- Upper half of a 41 g folding quadcopter's body; 200,000 a year.
- Datum: midpoint of the four arm hinges, z from the ground, nose toward −y.
- Lower half: rim at z 20.8; outline 33.2 mm wide at most, y −35.5 to 32.9, waist 28 mm.
- Hinge posts: 3.4 mm, at (±21, ±25), tops at z 23.4, bored 1.1 mm to z 16.75.
- Arms turn on them between z 18.8 and 22.8; two 0.5 mm leads enter beside each.
- Cover above: 1.6 mm pegs at (±11, −24) and (±5.5, 21). Hooks 3 mm wide at (±8.5, −14) and (±6.5, 10.5), with 0.5 mm outward barbs, catch 1.25 mm below its seat. A plunger passes at (0, 6.2).
- Rear trim: seat at z 24.6, 1.6 mm pegs at (±14.1, 17.5) and (±12.7, 28.7).
- Battery latch: 8.6 mm wide, top at z 22.65; barb to z 23.35, rear face at y 30.2. Its release tab rises to z 26.2 behind y 31.7.
- Worst load: 4.2 N sideways on an arm at z 31.

The shell must close the body, hold the tops of four hinge posts and give cover, trim and latch something to grip. It is an ABS injection moulding with 1.1 mm walls, parted at the lugs' undersides.

Each lug has a 3.4 mm socket, 0.55 mm deep, that seats on the post's end. Its underside at z 22.85 therefore never clamps the arm. A 1.4 mm screw bears on the 0.9 mm ledge above. The 4.2 N bump acts 12.2 mm above the post's root and puts 4.2 × 12.2 / 4.4 = 12 N on a socket. Over 0.2 mm of full bearing height that is 12 / (3.4 × 0.2) = 18 MPa, which ABS bears.

The cover's hooks go through a window in the deck. A slot beside each leaves a bar 1.1 mm wide and 16 mm long that gives 0.5 mm at 12 × 0.5 × 1.1 / 16² = 2.6% strain; a 10 mm bar would see 6.6%.

The tail wall ends at z 22.75 over a 9.4 mm notch, so the latch's barb catches on its inner face, over a height of 0.6 mm. Windows under the lugs let the leads in.

The part in build123d (millimetres):

```python
"""Upper shell."""

from functools import cache
from math import radians, tan
from build123d import *

HINGE_X, HINGE_Y = 21, 25
WALL, LEDGE = 1.1, 0.9
SCREW_CLEAR = 1.8
PEG_CLEAR = 1.85
BODY = [(11, -35.5), (15.7, -29.5), (16.2, -8.5), (14, -2.5), (14, 4), (16.6, 13), (15.3, 30.7), (12.3, 32.9)]
TAIL = BODY[-1][1]
SEAM = 20.8
DECK_TOP, DECK_R, CROWN_Y = 27.2, 320, 3       # the deck is arched from nose to tail
DECK_WINDOW = [(8.5, -22), (8.5, -6), (6.5, 2), (6.5, 18.5)]    # under the canopy
SHOULDER = 24.6                                # top of the lugs, seat of the trim
WAIST_BEVEL = [(14.8, -6), (12.4, -2.9), (11.1, 9)]
GILL = [(15.4, -6), (13.5, -2.3), (13.5, 4.3), (15.6, 10)]
GILL_Z = 23.2
LATCH_BAY_W, LATCH_BAY_Y = 10, 31.5
CANOPY_PEGS = [(11, -24), (5.5, 21)]           # they locate it
HOOKS = [(DECK_WINDOW[0][0], -14), (DECK_WINDOW[-1][0], 10.5)]
CATCH_L = 16                                   # the springy bar of the deck that each hook pushes aside
TRIM = [(13.3, 2), *BODY[-3:], (LATCH_BAY_W / 2, TAIL), (LATCH_BAY_W / 2, LATCH_BAY_Y)]
TRIM_INSIDE = [(10.4, 29.6), (12.6, 18), (10.7, 14.5)]
TRIM_PEGS = [(14.1, 17.5), (12.7, 28.7)]
ARM_HIGH = 22.8
ARM_W = 4.7
END_PLAY = 0.05
LUG_R = 4.2
LUG_ROOF = ARM_HIGH + END_PLAY
LUG_REACH = {-1: 7.5, 1: 9.3}                  # along the wall toward the waist: front, rear
POCKET_END = {-1: -5.1, 1: -6.6}               # the wall that closes a lug's pocket; it stands 0.1 clear of the folded arm, which the lower half stops
JOURNAL = 3.4
JOURNAL_TOP = LUG_ROOF + 0.55                  # it ends in a socket of the upper lug
SCREW_SEAT, SCREW_WELL = JOURNAL_TOP + LEDGE, 3.8
LEAF_X = 15.8
CELL = (20, 31.5, 7.5)
PACK_WALL, SWELL = 1.05, 0.75
BAY_FLOOR = 9.9
CASE_LOW = BAY_FLOOR + 0.05
CASE_TOP = CASE_LOW + PACK_WALL + CELL[2] + SWELL
LID_TOP = CASE_TOP + PACK_WALL
LATCH_W = 8.6
LATCH_GAP = (1, 1.4)
LATCH_T = 1.35
TONGUE_TOP = LID_TOP + LATCH_GAP[0] + LATCH_T
LINTEL = TONGUE_TOP + 0.1


def lean(height, degrees):
    return height * tan(radians(degrees))


def both_sides(half):
    """The whole outline, anticlockwise, from its left half."""
    return [*half, *[(-x, y) for x, y in reversed(half)]]


def pairs(points):
    return [(side * x, y) for x, y in points for side in (1, -1)]


def rectangle(x0, x1, y0, y1):
    return [(x0, y0), (x1, y0), (x1, y1), (x0, y1)]


def set_in(points, by):
    """An anticlockwise polygon with every side moved inward."""
    corners = [Vector(*p) for p in points]
    normals = [Vector(0, 0, 1).cross((b - a).normalized()) for a, b in zip(corners, corners[1:] + corners[:1])]
    return [p + (m + n) * (by / (1 + m.dot(n))) for p, m, n in zip(corners, normals[-1:] + normals[:-1], normals)]


def prism(points, *levels):
    """A drafted prism on a polygon. Each level is a height, and how far the sides stand in there."""
    with BuildPart() as body:
        for z, by in levels:
            with BuildSketch(Plane.XY.offset(z)):
                Polygon(*set_in(points, by), align=None)
        loft(ruled=True)
    return body.part


def turned(*profile):
    """A solid of revolution about z, through (radius, height) points."""
    with BuildPart() as body:
        with BuildSketch(Plane.XZ):
            Polygon(*profile, align=None)
        revolve(axis=Axis.Z)
    return body.part


def both_hands(shape):
    return [shape, shape.mirror(Plane.YZ)]


def at_hinges(build):
    """Four copies of build(end), which is drawn round a rear left hinge at the origin; end is -1 in front and 1 behind."""
    rear, front = (build(end).moved(Pos(HINGE_X, HINGE_Y)) for end in (1, -1))
    return both_hands(rear) + both_hands(front.mirror(Plane.XZ))


@cache
def under_deck(lift=0.0):
    """All that lies under the arched deck."""
    with BuildPart() as arch:
        with BuildSketch(Plane.YZ):
            with Locations((CROWN_Y, DECK_TOP - DECK_R)):
                Circle(DECK_R + lift)
            Rectangle(130, 80, mode=Mode.INTERSECT)
        extrude(amount=45, both=True)
    return arch.part


@cache
def trim_seat(wall=0.0):
    """The rebate that the trim lies in."""
    horn = [*TRIM_INSIDE, TRIM[0], (22, TRIM[0][1]), (22, 40)]
    return prism(both_sides(horn), (SHOULDER - wall, -0.1 - wall), (29, -0.25 - wall))


@cache
def upper_skin(wall=0.0):
    """The upper shell's outside; with a wall, the room in it."""
    side = lambda z: wall + lean(z - LUG_ROOF, 2.5)
    rim = [(SEAM - 1, side(SEAM - 1))] if wall else [(SEAM, 0.04), (LUG_ROOF, 0)]
    bevel = [(22, WAIST_BEVEL[0][1]), (22, WAIST_BEVEL[-1][1]), *WAIST_BEVEL[::-1]]
    bay = rectangle(-LATCH_BAY_W / 2, LATCH_BAY_W / 2, LATCH_BAY_Y, 40)
    with BuildPart() as skin:
        add(prism(both_sides(BODY), *rim, (28, side(28))))
        add(under_deck(-wall), mode=Mode.INTERSECT)
        add(trim_seat(LEDGE if wall else 0), mode=Mode.SUBTRACT)
        add(both_hands(prism(bevel, (SHOULDER + 0.2 - wall, 1.5 - wall), (28, -0.6 - wall))), mode=Mode.SUBTRACT)
        add(prism(bay, (SEAM - 2, 0.04 - wall), (29, -0.14 - wall)), mode=Mode.SUBTRACT)
    return skin.part


def lug(end, *levels):
    """A hinge lug round the origin, running back into the body's wall. Each level is a height and how far its edge stands in."""
    root = LEAF_X - HINGE_X - 0.6
    with BuildPart() as body:
        for z, by in levels:
            r, reach = LUG_R - by, LUG_REACH[end]
            touch = {-1: -65, 1: -53}[end]
            with BuildSketch(Plane.XY.offset(z)):
                with BuildLine():
                    edge = CenterArc((0, 0), r, touch, 88 - touch)
                    Polyline(edge @ 1, (root, r + 0.2), (root, -reach - 0.3 + by * 1.2), edge @ 0)
                make_face()
        loft(ruled=True)
    return body.part


def pocket_wall(end, face, *levels):
    """The wall that closes a lug's pocket toward the waist; face is its side toward the folded arm."""
    return lug(end, *levels) & prism(rectangle(-8, face, -12, POCKET_END[end]), *levels)


def screw_well():
    """The counterbore in an upper lug."""
    return turned((0, SCREW_SEAT), (SCREW_WELL / 2 - 0.15, SCREW_SEAT), (SCREW_WELL / 2 + 0.15, SHOULDER + 0.1), (0, SHOULDER + 0.1))


def journal_sockets():
    r = JOURNAL / 2
    return at_hinges(lambda end: turned((0, LUG_ROOF), (r + 0.2, LUG_ROOF), (r, LUG_ROOF + 0.2), (r, JOURNAL_TOP), (0, JOURNAL_TOP)))


@cache
def make_upper_shell():
    with BuildPart() as shell:
        add(upper_skin())
        add(at_hinges(lambda end: lug(end, (LUG_ROOF, 0), (SHOULDER - 0.7, 0.03), (SHOULDER, 0.7))))
        add(at_hinges(lambda end: pocket_wall(end, -ARM_W / 2 - 0.1, (SEAM, 0.04), (LUG_ROOF, 0))))
        add(upper_skin(WALL), mode=Mode.SUBTRACT)
        add(both_hands(prism([(20, -6), (20, 10), *GILL[::-1]], (GILL_Z, 0.3), (26, 0))), mode=Mode.SUBTRACT)
        add(prism(both_sides(DECK_WINDOW), (24.8, 0), (28, 0)), mode=Mode.SUBTRACT)
        with BuildSketch(Plane.XY.offset(24.8)):
            with Locations(*pairs([(x + WALL + 0.5, y) for x, y in HOOKS])):
                SlotOverall(CATCH_L, 1, rotation=90)
        extrude(amount=3, mode=Mode.SUBTRACT)
        # a window for the motor leads under each lug
        add(at_hinges(lambda end: prism(rectangle(-7.5, -4, -2.7, 2.7), (SEAM - 1, -0.1), (LUG_ROOF, 0))), mode=Mode.SUBTRACT)
        add(at_hinges(lambda end: screw_well()) + journal_sockets(), mode=Mode.SUBTRACT)
        with Locations(*pairs([(HINGE_X, HINGE_Y), (HINGE_X, -HINGE_Y)])):
            Hole(SCREW_CLEAR / 2, 60)
        with Locations(*pairs(CANOPY_PEGS + TRIM_PEGS)):
            Hole(PEG_CLEAR / 2, 60)
        # the battery's latch catches behind the wall over this notch
        add(prism(rectangle(-LATCH_W / 2 - 0.4, LATCH_W / 2 + 0.4, TAIL - 4, TAIL + 1), (SEAM - 1, -0.1), (LINTEL, 0)), mode=Mode.SUBTRACT)
    return shell.part


result = make_upper_shell()
```
